- Airtight, see-through body of a wafer pod; 50,000 a year. Datum: wafers' axis, y rearwards, heights from the load port's plane, mm.
- Door: 365 x 307, centred at height 166.5, face at y −165.6. Its gasket needs a flat step at y −143.
- Latch tips at x ±129, outer faces at y −162, reach 162.7 from the door's middle: 20 wide above, 28 below. A reversed door mustn't latch.
- Cassette: four 8 mm spigots at (±132, −44) and (±132, 56). An 11 x 1.5 O-ring round each seals on the floor. Its drum, 85 across, passes at height 304.3.
- Base plate: height 19, spigots at the same places.
- Purge grommets: 32.4 across at (±145, −116).
- Hoist flange: seat at 327, screws at (±27, ±27), 8.4 spigots at (±30, 8), each sealed at the seat by an 11 x 1.5 O-ring, 250 N up.
- Handle discs: 151 across, at x ±174, y −22, height 168.
- Washed; dried at 60 °C.

It has to be clear, tight and tough, so it is one injection moulding in amber PC with no joints. The core leaves through the mouth, which means that nothing inside may undercut and the walls take 1° of draft. Four slides form roof, floor and sides.

The wall is 4 thick. Six ribs stiffen the roof up to height 315. Eight small ribs centre the door with 0.25 play. Upper latch pockets are 24 wide and lower ones 34, so a 28 tip can't enter above. A channel raised by 5 in the roof lets the cassette's drum pass.

Flange screws end in blind bosses, 250/4 = 63 N each, and never open the clean space. In the floor one 8.2 hole and one slot locate the cassette and the base plate; the other two holes are 9.6 and leave play. The main inside corners at the door frame and the roof channel have R1 to R2.5, because PC cracks from a notch. For the same reason the bosses for the flange, the handles, the cassette and the base plate have R1 at the root: a sharp one would be a notch just where the screws pull. The roots of the roof ribs, the rails, the purge bosses and their webs, the latch pockets' collars, the small ribs behind the door frame and under the handles, and the ring round the base plate are plain in the model, because they cross other roundings or crowd them. There a note on the mould drawing asks for R1, which the toolmaker puts on the edges of the steel.

The part in build123d (millimetres):

```python
"""Shell."""

from functools import cache
from math import cos, radians, tan
from build123d import *

DRAFT = 1
FIT_DRAFT = 0.6
PLATE = 3
THIN = 2.5
RIB = 2
RIB_ROOT_R = 1
SHELL_ROOT_R = 2
UNDERSIDE = 1
SHORT = 13
LONG = 25
PILOT = 3
TIP_ROOM = 0.8
CLEAR = 4.4
BOSS = 8.5
SPIGOT_FIT = 8.2
SPIGOT_FREE = 9.6
SPIGOT_BOSS = 16
WALL, FACE_Y, SEAL_Y, MID_Z = 4, -166, -143, 166.5
FRAME, MOUTH = (388, 325, 26), (367, 309, 18)
HALF_W, FLOOR_Z, ROOF_Z, EDGE_R = 170, 25.5, 303, 8
SIDE_END, BACK_Y, CORNER_R = 95, 164, 25  # the shell's depth
SEAM_Z = 235
CHANNEL_W, CHANNEL_H, CHANNEL_END, CHANNEL_TAPER = 166, 5, 56, 11
RAIL_IN, RAIL_OUT, RAIL_END = 167, 187, 75
MOUNT_Y, MOUNT_Z, MOUNT_R, MOUNT_X = -22, 168, 80, 174
GRIP_ANGLE = 60
GRIP_SCREW = 67.5
GRIP_BOSS_H = 7
POCKET_W, GUIDE_RIB_X, DOOR_PLAY, CHIN_RIB_X = (24, 34), 105, 0.25, 26  # pockets above and below
PORTS, PORT_D, PORT_Z = [(145, -116), (-145, -116)], 33, 6
DECK_Z = 19
COUPLING_R = 160
FLOOR_SCREWS = [(s * x, y) for x, y in ((132, -44), (132, 56)) for s in (1, -1)]  # outside the robot's lane
PLATE_SCREWS = [(s * x, y) for x, y in ((34, -123), (48, 8)) for s in (1, -1)]
WELL_Z = 10.5
PINS = [(115, -80), (-115, -80), (0, 120)]
FLANGE_Z = 330
SEAT_Z = 327
ROOF_SCREWS, ROOF_HEAD_Z = [(x, y) for x in (27, -27) for y in (27, -27)], 334.5
ROOF_SPIGOTS = [(30, 8), (-30, 8)]
ROOF_RIBS, ROOF_RIB_Z = (-60, -27, -9, 8, 27, 60), 315
DOOR = (365, 307, 17)
KEY_X = 129
DECK_UNDER = DECK_Z - PLATE
FLOOR = Pos(0, SEAL_Y, FLOOR_Z) * Rot(X=DRAFT)
ROOF = Pos(0, SEAL_Y, ROOF_Z) * Rot(X=-DRAFT)
FRONT = Pos(Z=MID_Z) * Rot(X=90)  # z runs forward, out of the mouth
MOUNTS = [Pos(s * MOUNT_X, MOUNT_Y, MOUNT_Z) * Rot(Y=s * 90) * Rot(Z=s * (90 - GRIP_ANGLE)) for s in (1, -1)]
UP = (Align.CENTER, Align.CENTER, Align.MIN)
CUT = Mode.SUBTRACT


def grown(outline, by):
    width, height, radius = outline
    return width + 2 * by, height + 2 * by, radius + by


def on_slope(slope, x, y):
    """The place on the drafted floor or roof that lies plumb with (x, y)."""
    return slope * Pos(x, (y - slope.position.Y) / cos(radians(DRAFT)))


def rect(width, height, radius=0):
    with BuildSketch() as sketch:
        RectangleRounded(width, height, radius) if radius else Rectangle(width, height)
    return sketch.sketch


def disc(d):
    with BuildSketch() as sketch:
        Circle(d / 2)
    return sketch.sketch


def oblong(length, width):
    with BuildSketch() as sketch:
        SlotOverall(length, width)
    return sketch.sketch


def boss(d, z0, z1, mode=Mode.ADD, draft=DRAFT):
    """A round boss or pocket, d across at z0, that narrows toward z1."""
    with Locations(Pos(Z=z0) * Rot(X=180 * (z1 < z0))):
        Cone(d / 2, d / 2 - abs(z1 - z0) * tan(radians(draft)), abs(z1 - z0), align=UP, mode=mode)


def rooted_boss(body, d, z0, z1):
    """A boss with a radius where it stands on the body, because PC cracks from a sharp root."""
    boss(d, z0, z1)
    fillet(body.edges(Select.NEW), RIB_ROOT_R)


def bore(d, z0, z1, mode=CUT):
    """A straight hole, or a pin."""
    with Locations((0, 0, min(z0, z1))):
        Cylinder(d / 2, abs(z1 - z0), align=UP, mode=mode)


def pilot(z0, z1):
    """The blind hole that a screw forms its thread in."""
    boss(PILOT, z0, z1, CUT, FIT_DRAFT)


def drafted(outline, z0, z1, draft=DRAFT):
    """A pad, rib or pocket with that outline at z0, that narrows toward z1."""
    face = outline.face() if (outline.face().normal_at().Z > 0) == (z1 > z0) else -outline.face()
    return Solid.extrude_taper(Pos(Z=z0) * face, (0, 0, z1 - z0), draft)


def prism(outline, z0, z1):
    return Solid.extrude(Pos(Z=z0) * outline.face(), (0, 0, z1 - z0))


def level(body, z):
    """The body's edges that lie at that height."""
    return body.edges().filter_by_position(Axis.Z, z - 0.01, z + 0.01).filter_by(Plane.XY)


def rounded(body, z, radius):
    """That pad or pocket, with its edges at height z rounded."""
    return body.fillet(radius, level(body, z))


def section(plane, length, *points):
    """A bar of that section, centred on the plane."""
    with BuildPart() as bar:
        with BuildSketch(plane):
            Polygon(*points, align=None)
        extrude(amount=length / 2, both=True)
    return bar.part


def turned(*points):
    """A solid of revolution through (r, z) points."""
    with BuildPart() as body:
        with BuildSketch(Plane.XZ):
            Polygon(*points, align=None)
        revolve(axis=Axis.Z)
    return body.part


def ring(r0, r1, z0, z1):
    """A round rib, r0 to r1 at z0, that thins toward z1."""
    lean = abs(z1 - z0) * tan(radians(FIT_DRAFT))
    return turned((r0, z0), (r1, z0), (r1 - lean, z1), (r0 + lean, z1))


def tub(wall):
    """The shell's body, that far outside its inner skin."""
    front = SEAL_Y - 2
    x0, x1 = (HALF_W - (y - SEAL_Y) * tan(radians(DRAFT)) for y in (front, SIDE_END))
    with BuildPart() as body:
        with BuildSketch() as plan:
            with BuildLine():
                Polyline((x1, SIDE_END), (x0, front), (-x0, front), (-x1, SIDE_END))
                ThreePointArc((-x1, SIDE_END), (0, BACK_Y), (x1, SIDE_END))
            make_face()
            fillet(plan.vertices().group_by(Axis.Y)[-1], CORNER_R)
            if wall:
                offset(amount=wall, kind=Kind.INTERSECTION)
        extrude(amount=FLANGE_Z, dir=(0, 0, 1))
        split(bisect_by=Plane(FLOOR).offset(-wall), keep=Keep.TOP)
        split(bisect_by=Plane(ROOF).offset(wall), keep=Keep.BOTTOM)
        skins = body.faces().sort_by(Axis.Z)
        fillet([e for f in (skins[0], skins[-1]) for e in f.edges() if e.center().Y > SEAL_Y], EDGE_R + wall)
    return body.part


def channel(wall):
    """Raised in the roof for the cassette's drum, that far outside the inner skin."""
    with BuildSketch() as plan:
        with Locations((0, -6 - wall)):
            Trapezoid(CHANNEL_W + 2 * wall, CHANNEL_END - SEAL_Y + 2 * wall, 90 - CHANNEL_TAPER, align=(Align.CENTER, Align.MIN))
    return rounded(drafted(plan.sketch, -1, CHANNEL_H + wall, 15), CHANNEL_H + wall, SHELL_ROOT_R)


@cache
def shell_room():
    """The inside of the shell and of its door frame."""
    with BuildPart() as room:
        with Locations(FRONT):
            add(drafted(rect(*MOUTH), -SEAL_Y, 5 - FACE_Y, -DRAFT))
        fillet(room.faces().sort_by(Axis.Y)[-1].edges(), 1)
        add([tub(0), ROOF * channel(0)])
        rib = section(Plane.YZ, 4, (SEAL_Y, -3), (SEAL_Y, 0.35), (FACE_Y + 3, 0), (FACE_Y - 3, -2.5))
        rib &= Rot(X=90) * drafted(rect(3.5, 10), -SEAL_Y, 5 - FACE_Y)
        for side in range(4):  # two ribs on each side, with a lead-in, centre the door
            edge = DOOR[1 - side % 2] / 2 + DOOR_PLAY
            with Locations(*[Pos(Z=MID_Z) * Rot(Y=90 * side) * Pos(x, 0, -edge) for x in (GUIDE_RIB_X, -GUIDE_RIB_X)]):
                add(rib, mode=CUT)
    return room.part


def pocket_outlines(width):
    """A latch pocket, and the collar round it."""
    with BuildSketch() as pocket:
        with BuildLine():
            Polyline((width / 2, 10), (width / 2, -0.8), (-width / 2, -0.8), (-width / 2, 10))
            ThreePointArc((-width / 2, 10), (0, 15), (width / 2, 10))
        make_face()
        collar = offset(amount=2.5, mode=Mode.PRIVATE)
        with Locations((7, -1), (-7, -1)):  # two ribs, which the latch tip bears on
            Rectangle(3, 2, mode=CUT)
    return pocket.sketch, collar


@cache
def shell_outside():
    rim = MOUTH[1] / 2 + WALL
    with BuildPart() as raised:  # the channel, blended into the roof round it
        add(channel(WALL))
        add(prism(Pos(0, 96) * rect(220, 220), 0, WALL))
        fillet(level(raised, WALL) & raised.edges(Select.NEW), SHELL_ROOT_R + 0.5)
    with BuildPart() as shell:
        steps = [(FACE_Y, FRAME), (FACE_Y + WALL - 0.5, FRAME), (FACE_Y + WALL, grown(MOUTH, WALL)),
                 (SEAL_Y + 1.5, grown(MOUTH, WALL)), (SEAL_Y + WALL - 0.5, grown(MOUTH, WALL / 2)),
                 (SEAL_Y + WALL + 0.2, (2 * HALF_W, ROOF_Z - FLOOR_Z - WALL, EDGE_R + WALL))]
        for y, outline in steps:  # stepped door frame
            with BuildSketch(Plane(FRONT).offset(-y)):
                RectangleRounded(*outline)
        loft(ruled=True)
        fillet(shell.edges().filter_by_position(Axis.Y, FACE_Y + WALL - 0.1, FACE_Y + WALL + 0.1), SHELL_ROOT_R)
        add(tub(WALL) + ROOF * raised.part)
        fillet(shell.edges(Select.NEW), SHELL_ROOT_R)
        add(prism(Pos(0, BACK_Y) * rect(280, 100), SEAM_Z - 1, SEAM_Z + 1) - tub(WALL - 0.6), mode=CUT)  # seam across the back

        for angle, width in zip((0, 180), POCKET_W):  # latch pockets, open to the outside
            pocket, collar = pocket_outlines(width)
            with Locations(*[Pos(x, FACE_Y + WALL, MID_Z) * Rot(Y=angle) for x in (KEY_X, -KEY_X)]):
                add(drafted(collar, rim - 1, FRAME[1] / 2 - 0.5))
                add(drafted(pocket, rim - WALL - 1, FRAME[1] / 2 + 1, -DRAFT), mode=CUT)
        with Locations((CHIN_RIB_X, SEAL_Y - 10), (-CHIN_RIB_X, SEAL_Y - 10)):
            add(drafted(rect(2.5, 22), MID_Z - rim + 1, MID_Z - FRAME[1] / 2 + 0.5))

        rail = section(Plane.XZ.offset(-(FACE_Y + RAIL_END) / 2), RAIL_END - FACE_Y,
                       (RAIL_IN + 0.4, UNDERSIDE), (RAIL_OUT, UNDERSIDE), (RAIL_OUT, UNDERSIDE + 3), (RAIL_IN + 3.5, UNDERSIDE + 3.8),
                       (RAIL_IN + 3.5, FLOOR_Z + 9), (RAIL_IN - 0.2, FLOOR_Z + 16))
        rail = rounded(rail, UNDERSIDE + 3.8, SHELL_ROOT_R)
        rail = rail.split(Plane((RAIL_IN - 1, RAIL_END - 1, 0), z_dir=(1, 1, 0)), Keep.BOTTOM)
        add([rail, rail.mirror(Plane.YZ)])  # conveyor rails
        add(ring(COUPLING_R + 1, COUPLING_R + 4, FLOOR_Z + 10, DECK_UNDER))
        for at in PINS:  # these bosses stand on the couplings
            with Locations(at):
                rooted_boss(shell, 10, FLOOR_Z + 4, DECK_Z)
                boss(5, DECK_Z, on_slope(FLOOR, *at).position.Z - WALL, CUT)
        holes = [disc(SPIGOT_FIT), oblong(SPIGOT_FREE, SPIGOT_FIT), disc(SPIGOT_FREE), disc(SPIGOT_FREE)]
        for at, hole in zip(FLOOR_SCREWS, holes):  # a hole and a slot locate the cassette from above and the coupling plate from below
            with Locations(at):
                rooted_boss(shell, SPIGOT_BOSS, FLOOR_Z + 4, DECK_Z)
                add(prism(hole, DECK_Z, FLOOR_Z + 6), mode=CUT)
        with Locations(*PLATE_SCREWS):  # blind bosses tie the coupling plate to the floor
            rooted_boss(shell, BOSS, FLOOR_Z, WELL_Z + THIN)
            pilot(WELL_Z + THIN, WELL_Z + SHORT + TIP_ROOM)
        with Locations(*PORTS):
            boss(PORT_D + 6.5, FLOOR_Z, PORT_Z)
        with Locations(*[(s * (RAIL_IN - 3), PORTS[0][1] + 11) for s in (1, -1)]):  # webs from the ports to the rails
            add(drafted(rect(9, RIB), FLOOR_Z + 2, PORT_Z + 2))
        with Locations(*PORTS):
            boss(PORT_D + 0.3, PORT_Z, FLOOR_Z + 3, CUT)

        with Locations(*ROOF_SCREWS):  # the flange's bosses get their root radius before the ribs join them
            rooted_boss(shell, BOSS + 1, ROOF_Z + CHANNEL_H, SEAT_Z)
        with Locations(*ROOF_SPIGOTS):
            rooted_boss(shell, SPIGOT_BOSS + 0.5, ROOF_Z + CHANNEL_H, SEAT_Z)
        with Locations(*[(0, y) for y in ROOF_RIBS]):  # roof ribs, whose roots get R1 by the mould drawing's note, and the flange's holes
            add(drafted(rect(2 * HALF_W - 18, PLATE), ROOF_Z - 1, ROOF_RIB_Z))
        with Locations(*[(0, y) for _, y in ROOF_SCREWS[:2]]):
            add(drafted(rect(72, THIN), ROOF_RIB_Z, SEAT_Z - 1))
        with Locations(*ROOF_SCREWS):
            pilot(SEAT_Z, ROOF_HEAD_Z - LONG - TIP_ROOM)
            boss(CLEAR, SEAT_Z, SEAT_Z - 4, CUT)
        with Locations(*ROOF_SPIGOTS):
            boss(SPIGOT_FIT + 0.4, SEAT_Z, ROOF_Z + CHANNEL_H, CUT, FIT_DRAFT)
            bore(SPIGOT_FIT, ROOF_Z, SEAT_Z)

        with Locations(*MOUNTS):  # round handle mounts, which stand out of the wall
            add(ring(MOUNT_R - WALL, MOUNT_R, -WALL - 1, GRIP_BOSS_H - 1))
            fillet(shell.edges(Select.NEW), RIB_ROOT_R)
            with PolarLocations(MOUNT_R - WALL - 3, 6, 30):  # the handle's disc bears on these ribs
                add(drafted(rect(8, THIN), -WALL - 1, 0))
            with Locations((GRIP_SCREW, 0), (-GRIP_SCREW, 0)):
                rooted_boss(shell, BOSS, -WALL, GRIP_BOSS_H)
                pilot(GRIP_BOSS_H, GRIP_BOSS_H + PLATE - SHORT - TIP_ROOM)
    return shell.part


with BuildPart() as shell:
    add(shell_outside())
    add(shell_room(), mode=CUT)

result = shell.part
```
